Customers bolt their grippers to this part, the last turning piece of a 500 kg palletizing robot.

- Gripper side: ISO 9409-1-200-6-M12, with a 250 mm spigot, a 125 mm register, six M12 and a 12 mm pin hole on a 200 mm circle.
- Robot side, the datum: a reducer's output face, 149.96 mm in diameter, with eleven M10 threads at 30° steps on a 96 mm circle. The twelfth place takes a 10 mm locating pin, pressed into this part; its collar, 14 mm across and 2.5 mm thick, is let into this part's face.
- The reducer's fixed case begins 4 mm above the datum.
- The reducer's grease room opens at the centre of its face and must be closed, but stay accessible.
- A 6 mm pin, 132 mm from the axis, sets the zero position.
- Loads: 4.9 kN hanging, 2.15 kN m of torque.
- Dusty hall; 60 a year.

The gripper's standard fixes one face and the reducer the other; the work lies in getting from a 96 mm screw circle to a 200 mm one in little height. A flame-cut C45 disc is turned to 278 mm across and 26 mm overall.

The M10 heads sink 10.5 mm into the register's floor, so the gripper seats over them. Eleven screws at about 45 kN hold 11 x 45 x 0.048 x 0.13 = 3.1 kN m by friction, against 2.15. Under the heads 7.5 mm of steel remain.

On the robot's side a recess 2 mm deep centres the flange on the reducer. Its rim stays 2 mm below the fixed case. The rim reaches past the 250 mm spigot because the zero pin's hole lies at 132 mm.

An M10 thread in the centre takes a grease plug. The flange is laid on the reducer in flange sealant, which keeps the grease from creeping between the faces to the screw holes. Five more M12 threads lie between the standard's six.

The M12 holes are drilled right through, but their threads end 21 mm in. The fixed case stands 2 mm behind the flange: in a thread right through, a gripper screw that reached more than 28 mm in would press on the case, jam the axis and leave the gripper loose. The thread's end stops such a screw inside the flange. An overlong screw would still leave the gripper loose, so the mounting instructions limit the screws' reach into the flange to 20 mm.

The part in CadQuery (millimetres):

```python
"""Tool flange. Its face is that of ISO 9409-1-200-6-M12: a Ø250 spigot, a Ø125 register and a Ø12 pin hole, with five more M12 between the six."""

import cadquery as cq

EDGE = 0.5
PLAY = 0.04  # off the shaft of a slip fit
DOWEL_GRIP = 0.02
PIN_COLLAR_W = 2
PIN_COLLAR_T = 2.5
M12_PITCH = 1.75
M10_CLEARANCE = 11
M10_HEAD_D = 16  # ISO 4762
FLANGE_ZERO = (132, 6)
CARRIER_D, OUT_PCD = 150, 96

FLANGE_D, FLANGE_T, FLANGE_RECESS = 278, 24, 2
TOOL_SPIGOT, TOOL_REGISTER, TOOL_STEP, TOOL_PCD = 250, 125, 6, 200
FLANGE_SINK = 10.5
FLANGE_DOWEL = 10

step = TOOL_STEP - FLANGE_T
sink_d = M10_HEAD_D + 2
flange_face = cq.Workplane(cq.Plane((0, 0, -FLANGE_T), (1, 0, 0), (0, 0, -1)))
register_floor = cq.Workplane(cq.Plane((0, 0, step), (1, 0, 0), (0, 0, -1)))

spigot = (
    cq.Workplane("XY", origin=(0, 0, -FLANGE_T))
    .circle((TOOL_SPIGOT - PLAY) / 2)
    .circle(TOOL_REGISTER / 2)
    .extrude(TOOL_STEP)
    .faces("<Z").edges().chamfer(EDGE)
)
recess = cq.Workplane("XY").circle(CARRIER_D / 2).extrude(FLANGE_RECESS + 1)
part = (
    cq.Workplane("XY", origin=(0, 0, step))
    .circle(FLANGE_D / 2)
    .extrude(FLANGE_RECESS - step)
    .cut(recess)
    .faces("<Z or >Z").edges().chamfer(EDGE)
    .union(spigot)
)

# the holes of the gripper's face
part = (
    part.copyWorkplane(flange_face)
    .polarArray(TOOL_PCD / 2, 30, 30, 11, fill=False)
    .cboreHole(12 - M12_PITCH, 12, 21)  # only the core goes through: the thread's end keeps screws off the fixed case
    .copyWorkplane(flange_face)
    .pushPoints([(TOOL_PCD / 2, 0)])
    .hole(12)
    .faces("<Z").edges(cq.selectors.RadiusNthSelector(0)).chamfer(EDGE)
    .copyWorkplane(flange_face)
    .hole(10)
)

# the screws and the dowel to the reducer, and the zero pin
part = (
    part.copyWorkplane(register_floor)
    .polarArray(OUT_PCD / 2, 30, 30, 11, fill=False)
    .cboreHole(M10_CLEARANCE, sink_d, FLANGE_SINK)
    .copyWorkplane(register_floor)
    .pushPoints([(OUT_PCD / 2, 0)])
    .hole(FLANGE_DOWEL - DOWEL_GRIP)
    .copyWorkplane(register_floor)
    .pushPoints([(-FLANGE_ZERO[0], 0)])
    .hole(FLANGE_ZERO[1])
)
part = (
    part.edges("%CIRCLE")
    .filter(lambda e: abs(e.radius() - sink_d / 2) < 1e-3 and abs(e.Center().z - step) < 1e-3)
    .chamfer(EDGE)
)

# For the collar of a diamond pin.
seat_d = FLANGE_DOWEL + 2 * PIN_COLLAR_W + 1
collar_seat = (
    cq.Workplane("XZ", origin=(OUT_PCD / 2, 0, 0))
    .polyline([(0, 1), (seat_d / 2, 1), (seat_d / 2, -PIN_COLLAR_T), (0, -PIN_COLLAR_T - 0.3 * seat_d)])
    .close()
    .revolve(360, (0, 0), (0, 1))
)

result = part.cut(collar_seat)
```
